Each rear wheel of a field gantry is carried by an arch that reaches back over the moving tools. This is the arch's level front member.

From its front end, along its axis:
- two saddles hold it, centred at 95 and 675 mm. Their jaws are 76 mm wide, and the rear one's last edge is at 735;
- at 1,231 mm it meets the next member, which slopes down at 42 degrees and has the same section;
- the wheel stands at 1,803 mm, 180 mm to one side of the axis, and pushes up with 2.7 kN;
- a tool carriage passes underneath, 20 mm below the saddles' seats.

The front end is closed by a welded cap. The joint to the sloping member must be plain to weld, without bending. 120 are wanted each year.

Behind the last saddle the member is a cantilever: 2.7 kN × 1.07 m = 2.9 kN m. The jaws call for a width of 75 mm. Square tube with a 4 mm wall has a section modulus of 24.6 cm³, and so bears about 117 MPa. The wheel's 180 mm to the side also twist the tube with 2.7 kN × 0.18 m = 0.49 kN m; the closed section takes this at 12 MPa of shear, which makes 119 MPa in all. S355 gives a threefold reserve, which rough ground will use.

Tube is sawn to length with a mitre at the rear. Half of the 42 degree turn, 21 degrees, goes on each member, so both cut faces have the same outline and meet wall to wall. The upper side comes out longer, at 1,245 mm.

There are no holes. The saddles are welded to the tube from outside and below, so its most heavily loaded length stays whole, and nothing hangs into the carriage's path.

CAD program (CadQuery, mm):

```python
"""Arch top. Its axis runs along +z from the front end at z = 0; its upper side faces +x."""

import math
import cadquery as cq

LEG = 75
LEG_WALL = 4
ARCH_TOP = 1645
ARCH_FRONT = 870
ARCH_BEND = -375
ARCH_SLOPE = 42
TOP_MITRE = ARCH_SLOPE / 2
TOP_NODE = cq.Vector(0, ARCH_BEND + LEG / 2 * math.tan(math.radians(TOP_MITRE)), ARCH_TOP - LEG / 2)

ARCH_TOP_L = ARCH_FRONT - TOP_NODE.y
w = LEG
h = LEG
wall = LEG_WALL
length = ARCH_TOP_L
rise = w * math.tan(math.radians(TOP_MITRE))

bore = (
    cq.Workplane("XY")
    .rect(w - 2 * wall, h - 2 * wall)
    .extrude(length + w)
    .edges("|Z")
    .fillet(0.5 * wall)
)
side = (
    cq.Workplane("XZ")
    .polyline([(-w, 0), (w, 0), (w, length + rise), (-w, length - rise)])
    .close()
    .extrude(h, both=True)
)
bar = (
    cq.Workplane("XY")
    .rect(w, h)
    .extrude(length + w)
    .edges("|Z")
    .fillet(1.5 * wall)
    .cut(bore)
    .intersect(side)
)

result = bar
```
